- Closes the front of a small stepper motor, holds its front bearing and carries the motor on a bracket. Depths run inward from the front face.
- Bracket: two M3 threads 43.85 mm apart; pilot Ø16 (+0/−0.05), 2 mm high.
- Stator: Ø34.5, end face at depth 4, bore Ø19 JS5. The rotor starts at depth 5.65, with an air gap of 0.05 mm.
- Bearing: outer ring Ø13 × 4, inner ring Ø7.56 outside. Its front side lies 1 mm ahead of the front face, and a spring pushes it forward with up to 18 N.
- Four M1.6 screws arrive through the stator on a 22.3 mm square, sides parallel to the mounting line. They end at depth 0.9.
- Winding ends stand 2.6 mm off the stator between radii 10.3 and 16.3, leaving 2.7 mm free round each screw axis.
- Side load at the bearing 8 N; torque 0.08 N·m.
- 100,000 a year.

The air gap governs this part: bearing and stator bore must share one axis. The cap is die-cast in A380, which suits the volume and the thin hollow shape, and its fits are then turned.

- The hub's end is a Ø19 spigot, 1.3 mm into the bore and 0.35 mm short of the rotor. The Ø13 pocket is cut in the same chucking.
- The hub steps back 0.3 mm at the stator's face, so only the rim and the screw bosses seat there.
- A 1 mm lip with a 9 mm opening stops the outer ring and clears the inner one.
- The floor is 1 mm thick, which leaves 0.4 mm over the windings.
- Bosses of 3.2 mm take the screws. Their holes run through, so the tap can too.
- The ears are 2.5 mm thick with tips of 3 mm radius, leaving 1.5 mm of metal round the M3 thread. Pads 0.2 mm proud give the bracket a defined seat.

The part in CadQuery (millimetres):

```python
"""Front cap."""

import math
import cadquery as cq

CAP_D, CAP_L = 36.5, 4
PILOT_D, PILOT_H = 16, 2  # pilot of the round NEMA 14 frame
MOUNT_PITCH = 43.85
MOUNT_THREAD = 3
EAR_T, EAR_ROOT_W, EAR_R = 2.5, 12, 3
PAD_D, PAD_H = 5.5, 0.2
OUTER_DRAFT = 1  # on rims and ears
INNER_DRAFT = 3
CAP_FLOOR, RIM_BORE, CAST_FILLET = 1, 33.7, 0.5  # hollow for the coil ends
HUB_D, OPENING_D = 19.6, 9  # bearing hub and the opening in its floor
FRONT_SPIGOT_L = 1.3
SPIGOT_RELIEF = 0.3
LEAD_IN, CORNER_R = 0.3, 0.2
SCREW_D = 1.6
SCREW_SQUARE = 22.3
BOSS_D = 3.2  # about 1 clear of the winding ends
SCREW_R = SCREW_SQUARE / math.sqrt(2)
BORE = 19
POLES = 8
POLE_PITCH = 360 / POLES
PHASES = "ABBAABBA"  # the phase of each stator pole in turn; the screws pass between unlike poles
BEARING_D = 13
LIP_T = 1  # in front of the front bearing


def tan(angle):
    return math.tan(math.radians(angle))


def polar(r, angle):
    return r * math.cos(math.radians(angle)), r * math.sin(math.radians(angle))


def pole_angle(k):
    return (k + 0.5) * POLE_PITCH


def has_screw(k):
    """Whether the slot after pole k lies between unlike poles."""
    return PHASES[k] != PHASES[(k + 1) % POLES]


SCREWS = [polar(SCREW_R, pole_angle(k + 0.5)) for k in range(POLES) if has_screw(k)]
MOUNT_HOLES = [(MOUNT_PITCH / 2, 0), (-MOUNT_PITCH / 2, 0)]


def outline(corners):
    """A sketch through corners (x, y) or (x, y, radius)."""
    points = [c[:2] for c in corners]
    sketch = cq.Sketch().polygon(points + points[:1])
    for x, y, radius in (c for c in corners if len(c) > 2):
        sketch = sketch.reset().vertices(cq.selectors.NearestToPointSelector((x, y, 0))).fillet(radius)
    return sketch.reset()


SPIGOT_D, POCKET_D = BORE, BEARING_D
FRONT_POCKET_FLOOR = LIP_T - PILOT_H

lean = tan(INNER_DRAFT)


def cap_section(pocket_floor, spigot_l, nose):
    """Half a section (r, z) of a cap; nose runs from the opening to the outer face."""
    hub_end = CAP_L + spigot_l
    step = CAP_L - SPIGOT_RELIEF
    rim = [
        (CAP_D / 2, 0),
        (CAP_D / 2 - CAP_L * tan(OUTER_DRAFT), CAP_L),
        (RIM_BORE / 2, CAP_L),
        (RIM_BORE / 2 - (CAP_L - CAP_FLOOR) * lean, CAP_FLOOR, CAST_FILLET),
    ]
    hub = [
        (HUB_D / 2 + (hub_end - CAP_FLOOR) * lean, CAP_FLOOR, CAST_FILLET),
        (HUB_D / 2 + (hub_end - step) * lean, step),
        (SPIGOT_D / 2, step, CORNER_R),
        (SPIGOT_D / 2, hub_end - LEAD_IN),
        (SPIGOT_D / 2 - LEAD_IN, hub_end),
        (POCKET_D / 2 + LEAD_IN, hub_end),
        (POCKET_D / 2, hub_end - LEAD_IN),
        (POCKET_D / 2, pocket_floor, CORNER_R),
        (OPENING_D / 2, pocket_floor),
    ]
    return outline(nose + rim + hub)


def screw_boss(x, y):
    """A boss from the cap's floor to the stack."""
    height = CAP_L - CAP_FLOOR
    return cq.Workplane(
        obj=cq.Solid.makeCone(BOSS_D / 2 + height * lean, BOSS_D / 2, height, pnt=cq.Vector(x, y, CAP_FLOOR))
    )


def ear_shape():
    """One ear: straight flanks from the rim, tangent to the round tip."""
    root_x, root_y = math.sqrt((CAP_D / 2) ** 2 - (EAR_ROOT_W / 2) ** 2), EAR_ROOT_W / 2
    run = MOUNT_PITCH / 2 - root_x
    flank = math.degrees(math.atan2(root_y, run) - math.asin(EAR_R / math.hypot(run, root_y)))
    tip_x, tip_y = polar(EAR_R, 90 - flank)
    inner = (root_x - CAP_FLOOR, root_y + CAP_FLOOR * tan(flank))
    return (
        cq.Workplane("XY")
        .moveTo(MOUNT_PITCH / 2 + tip_x, tip_y)
        .lineTo(*inner)
        .lineTo(inner[0], -inner[1])
        .lineTo(MOUNT_PITCH / 2 + tip_x, -tip_y)
        .threePointArc((MOUNT_PITCH / 2 + EAR_R, 0), (MOUNT_PITCH / 2 + tip_x, tip_y))
        .close()
    )


nose = [
    (OPENING_D / 2 + LIP_T * lean, -PILOT_H),
    (PILOT_D / 2, -PILOT_H),
    (PILOT_D / 2, 0, CORNER_R),  # the tool's radius at the root
]
section = cap_section(FRONT_POCKET_FLOOR, FRONT_SPIGOT_L, nose)

pad_base = cq.Vector(MOUNT_PITCH / 2, 0, -PAD_H)
pad = cq.Workplane(obj=cq.Solid.makeCone(PAD_D / 2 - PAD_H * lean, PAD_D / 2, PAD_H, pnt=pad_base))
mouth, depth = (MOUNT_THREAD + CORNER_R) / 2, 0.75 * CORNER_R  # the thread's lead-in is cast
lead_in = cq.Workplane(obj=cq.Solid.makeCone(mouth, mouth - depth, depth, pnt=pad_base))
ear = (
    ear_shape()
    .extrude(EAR_T, taper=OUTER_DRAFT)
    .cut(cq.Workplane("XY").circle(RIM_BORE / 2 + CAST_FILLET).extrude(EAR_T))
    .union(pad)
    .cut(lead_in)
)

cap = (
    cq.Workplane("XZ")
    .placeSketch(section)
    .revolve(360, (0, 0, 0), (0, 1, 0))
    .union(ear)
    .union(ear.rotate((0, 0, 0), (0, 0, 1), 180))
)
for x, y in SCREWS:
    cap = cap.union(screw_boss(x, y))

result = (
    cap.copyWorkplane(cq.Workplane("XY", origin=(0, 0, CAP_L)))
    .pushPoints(SCREWS)
    .cskHole(SCREW_D, SCREW_D + CORNER_R, 90)
    .pushPoints(MOUNT_HOLES)
    .hole(MOUNT_THREAD)
)
```
